- One of a pair that hangs an upright lift mast from a travelling carriage plate and stiffens that plate.
- Datum: plate underside z = 0, plate middle y = 0, mast side face x = 0.
- The plate is 12 mm thick and spans 960 mm between guides. It has an opening from y = −46 to 144.
- The mast's side slot, centred on y = 108, takes M8 slot nuts. Two 8 mm dowels stand out of it at z = −62 and −202.
- Cable brackets need M5 threads at (y, z) = (12, −50), (12, −80), (285, −35) and (315, −35).
- Room: x up to 13, where an 18 mm shaft turns, its axis along y at z = −22; y within ±338; 270 mm downward, where a sensor's cable crosses, but only 140 mm where y is over 165, as the motors' and cameras' cables cross there.
- Load at the mast: 550 N vertical, with a 26 N·m fore-and-aft moment.
- Must set the mast's height and keep it plumb.
- 120 a year, humid air.

Two jobs meet here: a precise hold on the mast and a deep rib under a thin plate. A single 10 mm aluminium plate on edge does both, and leaves 3 mm to the turning shaft. It is milled in outline from flat tooling plate and anodised.

The rib is 660 mm long and 250 mm deep at the mast, where the load enters, and tapers to 35 and 60 mm at its ends. Five M5 threads in the top edge, 16 mm deep, hold it to the carriage plate on both sides of the opening.

The upper dowel sits in a reamed hole and sets the height. The lower one sits in an upright slot, 8.05 mm wide, which controls only the tilt, so the 140 mm spacing need not match exactly. The 26 N·m moment becomes 26,000/140 = 186 N at each dowel. Bearing stress from the vertical load is 550/(8 × 10) = 7 MPa. Four M8 screws clamp the joint.

The part in CadQuery (millimetres):

```python
"""Brace. y and z as in the brief; x = 0 is the middle of its thickness, 5 mm out from the mast's side face."""

import cadquery as cq

PITCH = {3: 0.5, 4: 0.7, 5: 0.8, 6: 1, 8: 1.25, 12: 1}  # M12 is fine, as on sensors and plugs
CORE = {3: 2.5, 4: 3.3, 5: 4.2, 6: 5, 8: 6.8, 12: 11}
CLEAR = {3: 3.4, 4: 4.5, 5: 5.5, 6: 6.6, 8: 9}
DOWEL_FIT = 0.02
PIN_SLOT_FIT, PIN_SLOT_RUN = 0.05, 4  # the second dowel of a pair stands in a slot, so much wider and longer than itself
CELL = 40
GUIDE_15_HEIGHT = 28  # HGR15 with HGH15CA
BRACE_T = 10
BRACE_SCREWS = (-310, -200, -100, 200, 310)
BRACE_OUTLINE = [(-330, 0), (-330, -35), (25, -110), (80, -250), (136, -250), (148, -100), (260, -60), (330, -60), (330, 0)]
BRACE_MAST_ZS, BRACE_ANCHOR, BRACE_HANGER = (-40, -85, -180, -225), ((12, -50), (12, -80)), ((285, -35), (315, -35))
MAST_PIN_ZS = (-62, -202)
MAST_PIN_D = 8
SADDLE_T = 20
MAST_FACE = CELL + SADDLE_T + GUIDE_15_HEIGHT
MAST_Y = MAST_FACE + CELL / 2


def turned(points):
    """A body of revolution about z, from (radius, z) points."""
    return cq.Workplane("XZ").polyline(points).close().revolve(360, (0, 0, 0), (0, 1, 0))


def tapped_blind(size, depth):
    """The cutter for a blind thread at its major diameter, drilled 3 pitches deeper."""
    r, floor = CORE[size] / 2, depth + 3 * PITCH[size]
    return turned([(0, 0), (size / 2, 0), (size / 2, -depth), (r, -depth), (r, -floor), (0, -floor - 0.6 * r)])


brace = (
    cq.Workplane("YZ")
    .polyline(BRACE_OUTLINE)
    .close()
    .extrude(BRACE_T / 2, both=True)
    .edges("|X and (not >Z)")
    .fillet(8)
)

brace = (
    brace.faces(">X")
    .workplane(origin=(0, 0, 0))
    .pushPoints([(MAST_Y, z) for z in BRACE_MAST_ZS])
    .hole(CLEAR[8])
    .pushPoints([(MAST_Y, MAST_PIN_ZS[0])])
    .hole(MAST_PIN_D + DOWEL_FIT)
    .pushPoints([(MAST_Y, MAST_PIN_ZS[1])])
    .slot2D(MAST_PIN_D + PIN_SLOT_RUN, MAST_PIN_D + PIN_SLOT_FIT, 90)
    .cutBlind(-BRACE_T)
    .pushPoints(BRACE_ANCHOR + BRACE_HANGER)
    .hole(5)
)

screw = tapped_blind(5, 16).val()
screws = (
    cq.Workplane("XY")
    .pushPoints([(0, y) for y in BRACE_SCREWS])
    .eachpoint(lambda place: screw.moved(place))
)

result = brace.cut(screws)
```
